- A lift frame rises and falls 150 mm, and its cables hang in loops. This part holds the loops' moving ends.
- Fixed to the upright inner face of a beam, which is the datum. The beam's lower edge is 8 mm below the glands' seat.
- Two M25 x 1.5 glands hang from its underside, 102.6 and 140.6 mm out from the datum.
- A fixed side plate stands 170 mm from the datum, lower down.
- Load: cable weight, and light shaking at every lift.
- Make: six a year.

Both glands seat at one level and the beam's face is right behind them, so a flat plate standing out from the beam is enough. No bend or rib is called for, since it carries only cables.

It is 40 mm wide, which gives a 30 mm hexagon its full seat and leaves 7.5 mm beside each thread. It reaches 160.6 mm out, 20 past the outer gland, and so ends short of the side plate's line. The outer corners are rounded to 12 mm, because cables move close by.

I choose 7.9 mm plate for two reasons. It holds about five turns of the M25 x 1.5 thread without a nut, and it keeps a 160 mm arm from trembling. The outline is laser-cut from S355, the threads are made in a jig, and the square end is welded to the beam.

The model, in build123d:

```python
"""Cable lug."""

from collections import defaultdict
from functools import cache
from typing import NamedTuple
from build123d import *

INCH = 25.4
PLATE_8 = 7.94
UP = (0, 0, 1)
HIGH = (Align.CENTER, Align.CENTER, Align.MAX)
LEAD_LOOP_Y = 465
MOTOR_LOOP_Y = 503
CABLE_LUG_W = 40
BEAM = 3.5 * INCH
BEAM_Y = 650
BEAM_IN = BEAM_Y - BEAM / 2
COARSE = {5: 0.8, 6: 1, 8: 1.25, 10: 1.5, 12: 1.75, 14: 2, 16: 2}


class Bore(NamedTuple):
    """A hole that enters at a point. A thread is drawn at its major diameter; a blind hole ends in the drill's point."""
    at: tuple
    along: tuple
    d: float
    depth: float
    kind: str = "drill"
    blind: bool = False
    pitch: float = 0
    sink: float = 0
    counterbore: tuple = ()

    @property
    def core(self):
        if self.kind == "drill":
            return self.d
        return round(self.d + 0.01 - (self.pitch or (0.2 if self.d < 13 else 0.5)), 1)

    @property
    def drilled(self):
        return self.depth + self.blind * 3 * self.pitch


def tapped(at, along, d, depth, pitch=0, blind=False):
    return Bore(at, along, d, depth, "tap", blind, pitch or COARSE[d])


def drill(holes):
    """Cuts holes in the part that is being built."""
    alike = defaultdict(list)
    for hole in holes:
        alike[hole._replace(at=None, along=None)].append(Plane(hole.at, z_dir=-Vector(hole.along)))
    for hole, mouths in alike.items():
        with Locations(*mouths):
            Cylinder(hole.d / 2, hole.depth, align=HIGH, mode=Mode.SUBTRACT)
            if hole.blind:
                Cylinder(hole.core / 2, hole.drilled, align=HIGH, mode=Mode.SUBTRACT)
                with Locations((0, 0, -hole.drilled)):
                    Cone(0, hole.core / 2, 0.3 * hole.core, align=HIGH, mode=Mode.SUBTRACT)
            if hole.sink:
                Cone(0, hole.sink / 2, hole.sink / 2, align=HIGH, mode=Mode.SUBTRACT)
            if hole.counterbore:
                Cylinder(hole.counterbore[0] / 2, hole.counterbore[1], align=HIGH, mode=Mode.SUBTRACT)


def outline(*corners):
    """A face through corners (u, v), or (u, v, radius) where it is rounded."""
    face = Face(Wire.make_polygon([c[:2] for c in corners]))
    for u, v, radius in (c for c in corners if len(c) == 3):
        face = face.fillet_2d(radius, [face.vertices().sort_by_distance((u, v, 0))[0]])
    return face if face.normal_at().Z > 0 else -face


def gland_holes(root_y, z, thickness):
    return [tapped((0, y - root_y, z), UP, 25, thickness, 1.5) for y in (LEAD_LOOP_Y, MOTOR_LOOP_Y)]


CABLE_LUG_HOLES = gland_holes(BEAM_IN, 0, PLATE_8)


@cache
def make_cable_lug():
    """Holds the moving ends of the cable loops; its root is on y = 0."""
    half, tip = CABLE_LUG_W / 2, LEAD_LOOP_Y - BEAM_IN - CABLE_LUG_W / 2
    with BuildPart() as lug:
        with BuildSketch():
            add(outline((-half, 0), (-half, tip, 12), (half, tip, 12), (half, 0)))
        extrude(amount=PLATE_8)
        drill(CABLE_LUG_HOLES)
    return lug.part


result = make_cable_lug()
```
